To set the gear backlash of a loader's vertical drive, the 10 mm thick plate that holds its reducer has to be pushed sideways over the face of a 15 mm thick aluminium front plate, and then held while it is clamped. Design the piece that the push comes from. The datum is the front plate's face: the reducer's plate lies on it, its edge only 3.6 mm inside the front plate's own edge. That edge has two M5 threads at half thickness, 64 mm apart. The gears can push back with up to 770 N. Adjustment must be fine and must lock. One a machine, 100 a year.

With 3.6 mm of face left beside the reducer's plate, nothing can be screwed down there. The piece therefore bolts to the front plate's edge and stands up past its face.

It is a flat bar 80 × 28 × 8 mm: 15 mm covers the edge and 13 mm rises beside the 10 mm reducer plate. Two M5 jack screws, 38 mm apart, sit 5 mm above the face and so push on the middle of that plate's thickness. Two of them also keep it from turning, and the 8 mm gives each ten turns of thread. Nuts lock them.

The 770 N acts 12.5 mm from the fixing screws. Across their 5.5 mm holes that bends the bar to 9,600 / (69 × 8²/6) = 13 MPa, and each fixing screw pulls about 1 kN. Mild steel bar, sawn, jig-drilled and zinc plated, is ample.

The part in build123d (millimetres):

```python
"""Z jack plate. y = 0 lies in the front plate's face."""

from build123d import *

def row(count, pitch, middle=0):
    return [middle + (k - (count - 1) / 2) * pitch for k in range(count)]


def grid(xs, ys):
    return [(x, y) for x in xs for y in ys]


CLEAR = {4: 4.5, 5: 5.5, 6: 6.6, 8: 9, 12: 14}
PLATE_T = 15
MOUNT_T = 10
JACK_L = 80
JACK_FIXINGS = row(2, 64)
JACK_SCREWS = row(2, 38)
JACK_PLATE_T, JACK_PLATE_W = 8, 28


def top(z):
    return Plane.XY.offset(z)


def spots(plane, points, back=False):
    """Places on a plane, pointing out of it, or out of its back."""
    return [plane.location * Pos(*p) * Rot(180 * back, 0, 0) for p in points]


def drilled(plane, points, d, depth):
    with Locations(*spots(plane, points)):
        Hole(d / 2, depth)


def slab(xs, ys, zs, mode=Mode.ADD):
    with Locations(tuple(min(v) for v in (xs, ys, zs))):
        Box(*(abs(v[1] - v[0]) for v in (xs, ys, zs)), align=Align.MIN, mode=mode)


with BuildPart() as part:
    slab(row(2, JACK_L), (-PLATE_T, JACK_PLATE_W - PLATE_T), (0, JACK_PLATE_T))
    drilled(top(JACK_PLATE_T), grid(JACK_FIXINGS, [-PLATE_T / 2]), CLEAR[5], JACK_PLATE_T)
    drilled(top(JACK_PLATE_T), grid(JACK_SCREWS, [MOUNT_T / 2]), 5, JACK_PLATE_T)

result = part.part
```
